Each skid of a spraying drone is a flat bar, 22 mm wide and 10 mm thick, whose underside must stand 9 mm above the ground. A pad goes over each end of the bar, where it meets the ground first, keeps the metal off truck beds and stones, and softens the landing. A hard landing on one side presses a pad with 660 N. It lives in mud, sun and farm chemicals, must not slip off when the craft is dragged, and is needed 60,000 times a year.

Softness, grip and weather all point to rubber, and a thick block with a deep pocket is compression-moulded in EPDM.

The pad is 40 mm wide, 28 mm high and 60 mm long. The bar's pocket is in the middle of the height, with 9 mm of rubber above and below, so the pad fits either way up and on any of the four ends. The pocket is 45 mm deep: long enough to glue well, and with 15 mm of rubber left in front of the bar's end for knocks.

Under the bar, 660 N on 22 x 45 mm is 0.67 MPa. Solid rubber hardly compresses unless it can bulge, so six blind 5 mm holes run beside the pocket, three above and three below. They open at the same end as the pocket, so all the cores draw one way. The outer edges are rounded to slide over stubble.

The model, in build123d:

```python
"""Skid pad. It is pushed along z over the skid's end."""

from math import radians, tan
from build123d import *

def oblong(length, width, radius=0, x=0, y=0):
    return [(x + i * length / 2, y + j * width / 2, radius) for i, j in ((1, -1), (1, 1), (-1, 1), (-1, -1))]


CUT = Mode.SUBTRACT
DRAFT = 1.5
PIN_DRAFT = 0.6
SKID, PAD_Y, PAD_SIZE = (22, 590, 10), 280, (40, 28, 60)


def outline(corners, inset=0):
    """The face inside rounded corners, with every side moved in by inset."""
    points, bends = [Vector(c[0], c[1]) for c in corners], []
    for k, corner in enumerate(corners):
        come, go = (points[k] - points[k - 1]).normalized(), (points[(k + 1) % len(points)] - points[k]).normalized()
        tip = points[k] + Vector(-come.Y - go.Y, come.X + go.X) * (inset / (1 + come.dot(go)))
        radius = corner[2] if len(corner) > 2 else 0
        radius = radius and max(radius - (inset if come.cross(go).Z > 0 else -inset), 0.4)
        reach = radius * tan(radians(come.get_angle(go)) / 2)
        bends.append((tip - come * reach, come, tip + go * reach))
    edges = []
    for (start, way, end), (following, _, _) in zip(bends, bends[1:] + bends[:1]):
        if (end - start).length > 1e-6:
            edges.append(Edge.make_tangent_arc(start, way, end))
        edges.append(Edge.make_line(end, following))
    return Face(Wire(edges))


def skin(sections):
    """A solid ruled through (corners, height, inset)."""
    return Solid.make_loft([Pos(0, 0, z) * outline(corners, inset).outer_wire() for corners, z, inset in sections], ruled=True)


def block(corners, z0, z1, edge=0, inset=0, draft=DRAFT):
    """An outline drawn from z0 to z1, narrowing by the draft, with its far edge rounded."""
    if draft:
        solid = skin([(corners, z0, inset), (corners, z1, inset + abs(z1 - z0) * tan(radians(draft)))])
    else:
        solid = Solid.extrude(Pos(0, 0, z0) * outline(corners, inset), (0, 0, z1 - z0))
    return solid.fillet(edge, solid.edges().group_by(Axis.Z)[-1 if z1 > z0 else 0]) if edge else solid


def slab(corners, z0, z1, edge=0):
    return block(corners, z0, z1, edge, draft=0)


def turned(profile, inset=0):
    """A profile revolved about z."""
    return Solid.revolve(Plane.XZ * outline(profile, inset), 360, Axis.Z)


def peg(d, z0, z1, draft=PIN_DRAFT):
    """A boss or core pin, d across at z0 and narrowing toward z1."""
    return turned([(0, z0), (d / 2, z0), (d / 2 - abs(z1 - z0) * tan(radians(draft)), z1), (0, z1)])


width, high, length = PAD_SIZE
with BuildPart() as pad:
    add(block(oblong(width, high, 8), 0, length, 5, draft=0))
    add(slab(oblong(SKID[0], SKID[2]), 0, SKID[1] / 2 - PAD_Y + length / 2), mode=CUT)
    with GridLocations(10, 19, 3, 2):
        add(peg(5, 0, length - 12), mode=CUT)

result = pad.part
```
